Two backup cells and a small circuit board sit inside a robot's base, behind its connector plate. One bracket holds them and relieves the connector's harness of strain. It comes out with the plate when a cell is changed.

Datum: the midpoint between two M4 threads in the plate's inner face, 90 mm apart vertically.

- Cells: two, Ø18.5 × 50.5 mm, 28 g each, changed one at a time
- Board: 60 × 40 mm, on M3 standoffs at 52 × 32 mm
- Harness: Ø38 mm, running straight inward from the plate; its axis is 39 mm to one side of the datum and 9 mm below it
- Everything passes a hatch 132 mm wide and 138 mm high, centred on the harness sideways and on the datum in height
- Static, indoors, dusty; 300 a year

The load is two 28 g cells, a small board and a tug on the harness, so 1.5 mm DC01 sheet is enough. It is laser-cut, bent once and zinc plated.

A 26 mm foot takes the two M4 screws. The shelf reaches 84 mm inward and stands 22 mm from the harness axis, which leaves 3 mm beside the bundle. At 120 mm high it passes the 138 mm hatch.

The cells stand upright side by side in the lower half, 32 mm apart. The board sits above them, so either cell can be taken out without moving it. Each cell is held by a cable tie through two 2.4 × 6 mm slots. Another pair of slots near the inner end ties the harness from the shelf's other side.

The model, in CadQuery:

```python
"""Battery bracket.

The origin is the bend's outside corner at mid-height. It lies on the plate's inner face, 17 mm from the brief's datum toward the harness.
x runs inward from the plate, y away from the harness and z up.
"""

import cadquery as cq

CLEAR = {3: 3.4, 4: 4.5, 5: 5.5, 6: 6.6, 8: 9, 10: 11}
HATCH_Z = 107
SOCKET_Z = 98
SHELF_Y, SHELF_L, SHELF_H, SHELF_FOOT, SHELF_T, SHELF_R = 22, 84, 120, 26, 1.52, 2  # battery bracket
CELL_D = 18.5
CELL_X = (26, 58)
CELL_Z = -28
TIE_W, TIE_T, HARNESS_D, HARNESS_X = 4.8, 1.2, 38, 76
BOARD_HOLES = (52, 32)
BOARD_AT = (44, 34)


def corners_of(width, height):
    return [(a * width / 2, b * height / 2) for a, b in ((1, 1), (-1, 1), (-1, -1), (1, -1))]


SHELF_POINTS = [(-SHELF_Y - SHELF_FOOT + 9, side * (SHELF_H / 2 - 15)) for side in (1, -1)]
BOARD_POINTS = [(BOARD_AT[0] + x, BOARD_AT[1] + y) for x, y in corners_of(*BOARD_HOLES)]
TIE_SLOTS = [(x + side * (CELL_D + TIE_T) / 2, CELL_Z) for x in CELL_X for side in (1, -1)]
TIE_SLOT = (2 * TIE_T, TIE_W + TIE_T)
HARNESS_SLOTS = [(HARNESS_X, SOCKET_Z - HATCH_Z + side * (HARNESS_D + TIE_T) / 2) for side in (1, -1)]


def angle(leg, foot, thickness, radius, height):
    """A bent strip: its outside corner at the origin, the leg along x and the foot along y."""
    return (
        cq.Workplane("XY")
        .polyline([(0, 0), (leg, 0), (leg, thickness), (thickness, thickness), (thickness, foot), (0, foot)])
        .close()
        .extrude(height / 2, both=True)
        .edges(cq.selectors.NearestToPointSelector((thickness, thickness, 0)))
        .fillet(radius)
        .edges(cq.selectors.NearestToPointSelector((0, 0, 0)))
        .fillet(radius + thickness)
    )


result = (
    angle(SHELF_L, SHELF_FOOT, SHELF_T, SHELF_R, SHELF_H)
    .copyWorkplane(cq.Workplane("YZ"))
    .pushPoints([(-x - SHELF_Y, z) for x, z in SHELF_POINTS])
    .circle(CLEAR[4] / 2)
    .cutBlind(SHELF_T + 1)
    .copyWorkplane(cq.Workplane("XZ"))
    .pushPoints(BOARD_POINTS)
    .circle(CLEAR[3] / 2)
    .cutBlind(-SHELF_T - 1)
    .copyWorkplane(cq.Workplane("XZ"))
    .pushPoints(TIE_SLOTS)
    .rect(*TIE_SLOT)
    .cutBlind(-SHELF_T - 1)
    .copyWorkplane(cq.Workplane("XZ"))
    .pushPoints(HARNESS_SLOTS)
    .rect(*TIE_SLOT[::-1])
    .cutBlind(-SHELF_T - 1)
)
```
